A torch cable and four thin leads share one tube through a robot's turning forearm joint. The cable twists and slides at every move and would chafe the leads. They must be kept apart.

- Tube: 28 mm bore. Datum is its rear end.
- Torch cable: 16 mm.
- Leads: up to 4.5 mm thick, side by side along the top of the tube.
- At the front a rubber seal begins 226.5 mm from the datum. A spigot on it, 21.4 mm across and 6 mm long, points rearward, 2.3 mm below the tube's axis, and the part can be held by that.
- Behind the tube the leads coil around the cable. The next fixed part there is a grommet, 17.8 mm behind the datum.
- The part turns with the tube. No lubricant, and fitters must be able to pull it out.
- 800 a year.

A sleeve round the torch cable separates the two with the least room. The tube leaves 28 − 4.5 = 23.5 mm under the thickest lead, so the sleeve is 23 mm outside. A 1 mm wall gives a bore of 21 mm: the cable has 5 mm of play to twist and slide, and the seal's 21.4 mm spigot grips it by 0.4 mm. No other fastening is needed.

PTFE suits the task because the cable rubs dry at every move. It comes as extruded tube, so the part is simply sawn to length.

That length is 241 mm. From the seal it runs the whole way through the tube and 14.5 mm out behind it, so the cable is also shielded where the leads come in from their coil. Cold, it ends 3.3 mm short of the grommet. It needs that gap, because PTFE grows by about 0.13 mm per metre and kelvin: if the cable warms the part by 50 K, its 241 mm gain 1.6 mm, which leaves 1.7 mm. A guide 2 mm longer would have only 1.3 mm cold, and its turning end would rub on the grommet when hot.

CAD program (CadQuery, mm):

```python
"""Torch guide. z = 0 is its own rear end, 14.5 behind the tube's; z points to the front."""

import cadquery as cq

FORE_LENGTH = 680
STOCK = 3  # the tube's front end lies this far past MOUTH_X
LINER_REAR = 33.5
TORCH_GUIDE = (23, 21)
TORCH_GUIDE_X = 19  # 3.3 in front of the grommet: the guide grows 1.6 when 50 K warmer
MOUTH_X = -415
LINER_L = FORE_LENGTH + MOUTH_X + STOCK - LINER_REAR
LINER_SEAL_L = 8
TORCH_GUIDE_L = LINER_REAR + LINER_L - LINER_SEAL_L - TORCH_GUIDE_X

guide = (
    cq.Workplane("XY")
    .circle(TORCH_GUIDE[0] / 2)
    .circle(TORCH_GUIDE[1] / 2)
    .extrude(TORCH_GUIDE_L)
)

result = guide
```
